In a bench machine that feeds M3 x 10 pan head screws, a 6 mm plate rises through the heap 30 times a minute and tips screws onto a shaking rail; we need 1,200 fixed walls a year to stand between plate and rail and keep the heap off the rail's side. With heights from the deck and distances leftward from the rail's middle plane, the rail's side is at 4.65 mm and its top at 103.5 mm, while the plate's near face is at 7.2 mm and its near top edge travels from 48.5 to 104.5 mm. The wall spans 100 mm between stainless end walls 1.5 mm thick, which are open from 6.7 to 13.7 mm up to a height of 49 mm. For the rail, the front one is also open from 5.2 mm left to 5.8 mm right of the middle plane, at heights from 72 to 109.5 mm. In mid-stroke a screw jammed on the plate's 30 degree top presses it sideways with about 36 N x tan 30° = 21 N, indoors and dry.

Only 2.55 mm lies between the rail and the plate. A flat 1.5 mm sheet leaves 0.55 mm to the rail and 0.5 mm to the plate, too little for a 3 mm shank to enter.

The top edge is at 103.8 mm. That is 0.3 mm above the rail and 0.7 mm below the plate's edge at its highest, so screws slide down over it. The bottom is at 41 mm, 7.5 mm below the plate's edge at its lowest, so no gap opens there.

I laser-cut it from stainless 304, which welds to the stainless end walls and has no coating for screws to rub off; it is passivated after welding. Two 10 mm tabs at each end pass through the end walls and locate it. The lower ones start at 55 mm, clear of the openings. The upper front one, at 89 to 99 mm, lies at the edge of the rail's opening, so its slot is open toward the rail and doesn't hold it that way; there the sheet is clamped flush with the opening's edge for welding.

Sharing 21 N over its height, it bends 21 x 100³ / (48 x 193,000 x 17.7) = 0.13 mm; harder jams near the top are to be tested.

CAD program (CadQuery, mm):

```python
"""Lift wall."""

import cadquery as cq

SHEET = 1.5
RAIL_TOP = 103.5  # above the deck
HOPPER_L = 100
WALL_IN, WALL_OUT = HOPPER_L / 2, HOPPER_L / 2 + SHEET
TAB_W = 10
RAIL_ROOM = 5.2
SKIRT_LOW = 41
TABS = (14, 48)  # how far along the tab begins

wall = (
    cq.Workplane("XY", origin=(-RAIL_ROOM - SHEET / 2, 0, SKIRT_LOW))
    .rect(SHEET, 2 * WALL_IN)
    .extrude(RAIL_TOP + 0.3 - SKIRT_LOW)
)

# The tabs, flush with the end walls
tabs = (
    cq.Workplane("XZ")
    .pushPoints([(-RAIL_ROOM - SHEET / 2, SKIRT_LOW + along + TAB_W / 2) for along in TABS])
    .rect(SHEET, TAB_W)
    .extrude(WALL_OUT, both=True)
)

result = wall.union(tabs)
```
